- The turning plate of a three-jaw pipe chuck. It carries the jaws, takes the drive and conducts weld current.
- Datum: the axis and the rear face. Behind it lies a toothed slewing ring, 640 mm across, with a 490.4 mm register and six M16 threads on a 550 mm circle.
- Two brushes, 500 A each, press on the rear face between radii of 340 and 380 mm.
- In front, three jaws, 60 mm wide, slide radially at 120 degrees under guide strips 35 mm wide, each held by five M8 screws. Bearing blocks for the jaw screws reach out to a radius of 385 mm, each with two M10 screws and an 8 mm dowel.
- At the centre: a 20 mm pin for a gear, and a 160 mm cover with three M6 screws.
- Three M10 threads on a 400 mm circle take current straps.
- Torque 3.3 kN m. 30 a year.

The brushes and the bearing blocks set the diameter. They reach radii of 380 and 385 mm, so I make the plate 775 mm across.

Blind threads set the thickness. An M10 hole with its core runs 22 mm deep, and the plate is 27 mm thick under the jaws, so it stays closed at the back, where the brushes run. The torque is mild: 3,300 / 0.275 is 12 kN, or 2 kN on each M16 screw.

S235 plate conducts well enough and is easy to machine. The back is milled flat for ring and brushes, and leaves a register 490.3 mm across and 2 mm high. In front only the three slideways, 132 mm wide, and the seat of the cover are milled, 1 mm deep; the rest stays as rolled. Six 6.6 mm holes hold the plate on the mill, so no clamp stands in the cutter's way. Slideways, strap seats and the whole back are masked when it is painted: the brushes need bare steel, and the register has only 0.1 mm of play in the ring, which paint would fill.

CAD program (CadQuery, mm):

```python
"""Faceplate."""

import math
import cadquery as cq


def row(pitch, count, y=0, x=0):
    return [(x + (k - (count - 1) / 2) * pitch, y) for k in range(count)]


def polar(radius, angle):
    return radius * math.cos(math.radians(angle)), radius * math.sin(math.radians(angle))


def ring(circle, count, start=0):
    return [polar(circle / 2, start + 360 * k / count) for k in range(count)]


PITCH = {6: 1, 8: 1.25, 10: 1.5}  # ISO 261
CLEAR = {6: 6.6, 16: 17.5}  # ISO 273
DOWEL_SEAT = 7.97
CROWN_SEAT = 19.97
PILOT = 0.1
RING_SEAT = 2
CHUCK_D, CHUCK_T, CHUCK_SKIN = 775, 27, 1
CHUCK_JAWS = (30, 150, 270)
BOSS_D, BOSS_BOLTS = 160, ring(147, 3, 90)
STRAP_BOLTS = ring(400, 3, 90)
CHUCK_RING_RACE, CHUCK_RING_OUTER = 490, ring(550, 6)
GIB_LONG, GIB_W = 290, 35
JAW_W, JAW_GIBS = 60, 85
LUG_AT = 345 + 40 / 2
LUG_BOLTS = [(LUG_AT, -20), (LUG_AT, 20)]
FACEPLATE_CLAMPS = ring(340, 6)


def holes(body, d, at, face, depth=None):
    return body.copyWorkplane(face).pushPoints(at).hole(d, depth)


def tapped(body, d, at, face, depth):
    """Blind threads, with three pitches of core hole under them."""
    body = holes(body, d, at, face, depth)
    return holes(body, round(d - PITCH[d] + 0.01, 1), at, face, depth + 3 * PITCH[d])


def gib_bolts():
    """The bolts of the two gibs of a slide that runs out along +x."""
    middle = JAW_GIBS + GIB_LONG / 2
    side = JAW_W / 2 + 0.1 + 22
    return row(60, 5, side, middle) + row(60, 5, -side, middle)


def make_faceplate():  # its back, with the pilot and the brushes' track, and the slideways are milled; they and the straps' seats are masked for painting
    ways = cq.Workplane("XY", origin=(0, 0, CHUCK_T))
    top = cq.Workplane("XY", origin=(0, 0, CHUCK_T + CHUCK_SKIN))

    p = cq.Workplane("XY").circle(CHUCK_D / 2).extrude(CHUCK_T + CHUCK_SKIN)
    p = p.union(cq.Workplane("XY").circle((CHUCK_RING_RACE + 3 * PILOT) / 2).extrude(-RING_SEAT))
    p = p.cut(ways.circle((BOSS_D + 6) / 2).extrude(CHUCK_SKIN))

    for angle in CHUCK_JAWS:
        way = ways.transformed(rotate=(0, 0, angle))
        slideway = way.pushPoints([(CHUCK_D / 2, 0)]).rect(CHUCK_D, JAW_W + 2 * GIB_W + 2).extrude(CHUCK_SKIN)
        p = p.cut(slideway)
        p = tapped(p, 8, gib_bolts(), way, 17.5)
        p = tapped(p, 10, LUG_BOLTS, way, 17.5)
        p = holes(p, DOWEL_SEAT, [(LUG_AT, 0)], way, 10)

    p = holes(p, CROWN_SEAT, [(0, 0)], top)
    p = tapped(p, 6, BOSS_BOLTS, ways, 20)
    p = tapped(p, 10, STRAP_BOLTS, top, 18.5)
    p = holes(p, CLEAR[16], CHUCK_RING_OUTER, top)
    p = holes(p, CLEAR[6], FACEPLATE_CLAMPS, top)  # hold it on the mill
    return p


result = make_faceplate()
```
